Design a carrier that turns with a torque-measuring shaft at 740 rpm and holds its electronics. Its rear end, our zero, stands against a 19 mm collar on the shaft.

The shaft is 17 mm from there to 59 mm, except for a thinner gauged neck round 28 mm, where gauge wires come off. The neck twists under load, and the carrier must not share any of that torque.

It carries two ferrite coils, bore 19.5, outside 25 and 8 mm long, at 0 to 8 and 48 to 56. Between them goes a circuit board, 38 x 14 x 0.8 mm, insulated from the metal. The assembled shaft is slid in through fixed coils of 25.6 mm bore. There is a flat on the shaft at 11.5 mm for an M3 set screw. It has to come off again for repair. Annual quantity 1,000.

A sleeve gripped on both sides of the neck would carry part of the torque and spoil the reading. So the bore is 17 mm only over the first 15 mm, where one M3 set screw holds it. Beyond that it opens to 17.5 mm and stays clear of the shaft. No glue is used on the shaft, so it comes off.

The part is turned from 6061-T6, with bore and both coil seats in one chucking, because the coils run with a small gap. The seats are 19.4 mm, which leaves 0.1 mm for glue, and the 24 mm body between them gives each coil a shoulder.

The board lies on a milled flat 9.5 mm from the axis, 14.7 mm wide. Its top corners then reach √(10.3² + 7²) = 12.45 mm, just inside the fixed coils' 12.8 mm radius. A 10 x 5 mm slot in the middle of the flat lets the gauge wires through. Anodising insulates the surface.

The part in build123d (millimetres):

```python
"""Board sleeve. It carries the rotor board and both turning coils. Set against the shaft's collar by one screw, and clear of the shaft beyond, it takes none of the twist."""

import math
from build123d import *

LEAD = 0.3
SET_D = 3
LAND_D = 17
COIL_Z = 301
COIL_L = 8
COILS_L = 56
COIL_BORE = 19.5
COIL_GLUE = 0.1
SLEEVE_D, SLEEVE_FLAT_X, SLEEVE_GRIP, SLEEVE_FREE, SLEEVE_SCREW_Z = 24, 9.5, 15, 0.5, 312.5
SLEEVE_SLOT_L, SLEEVE_SLOT_W = 10, 5
BOTTOM = (Align.CENTER, Align.CENTER, Align.MIN)


def contour(origin, *corners):
    """A turned contour as (diameter, z) from its piece's origin. A corner is (diameter, station), or (diameter, station, chamfer)."""
    points = []
    for k, (d, z, *broken) in enumerate(corners):
        if not broken:
            points.append((d, z - origin))
            continue
        inward = -1 if k in (0, len(corners) - 1) and broken[0] > 0 else 1  # at an end face; a bore's chamfer is negative
        for other in (k - 1, k + 1):
            to_d, to_z = corners[other][:2] if 0 <= other < len(corners) else (d + inward, z)
            step = abs(broken[0]) / math.hypot((to_d - d) / 2, to_z - z)
            points.append((d + (to_d - d) * step, z + (to_z - z) * step - origin))
    return [(round(d, 3), round(z, 3)) for d, z in points]


def half_section(outside, inside=None):
    """The face that is revolved, between an outer and an inner contour."""
    inside = inside or [(0, outside[0][1]), (0, outside[-1][1])]
    with BuildSketch(Plane.XZ) as section:
        with BuildLine():
            Polyline(*[(d / 2, z) for d, z in [*outside, *reversed(inside)]], close=True)
        make_face()
    return section.sketch


def set_screw_place(x, z):
    """On the side away from the circuit board, with its z pointing outward."""
    return Location(Plane((x, 0, z), x_dir=(0, 0, 1), z_dir=(-1, 0, 0)))


SLEEVE_SEAT_D = COIL_BORE - COIL_GLUE
SLEEVE_OUT = contour(0, (SLEEVE_SEAT_D, 0, 0.2), (SLEEVE_SEAT_D, COIL_L), (SLEEVE_D, COIL_L, LEAD), (SLEEVE_D, COILS_L - COIL_L, LEAD), (SLEEVE_SEAT_D, COILS_L - COIL_L), (SLEEVE_SEAT_D, COILS_L, 0.2))
SLEEVE_IN = contour(0, (LAND_D, 0, -LEAD), (LAND_D, SLEEVE_GRIP), (LAND_D + SLEEVE_FREE, SLEEVE_GRIP + 1), (LAND_D + SLEEVE_FREE, COILS_L))


def sleeve_slot():
    """For the gauges' wires."""
    with BuildSketch(Plane.YZ) as slot, Locations((0, COILS_L / 2)):
        SlotOverall(SLEEVE_SLOT_L, SLEEVE_SLOT_W, rotation=90)
    return slot.sketch


with BuildPart() as sleeve:
    revolve(half_section(SLEEVE_OUT, SLEEVE_IN), Axis.Z)
    with Locations((SLEEVE_FLAT_X, 0, 0)):
        Box(SLEEVE_D, SLEEVE_D, COILS_L, align=(Align.MIN, Align.CENTER, Align.MIN), mode=Mode.SUBTRACT)
    extrude(sleeve_slot(), amount=SLEEVE_D, mode=Mode.SUBTRACT)
    with Locations(set_screw_place(0, SLEEVE_SCREW_Z - COIL_Z)):
        Cylinder(SET_D / 2, SLEEVE_D, align=BOTTOM, mode=Mode.SUBTRACT)

result = sleeve.part
```
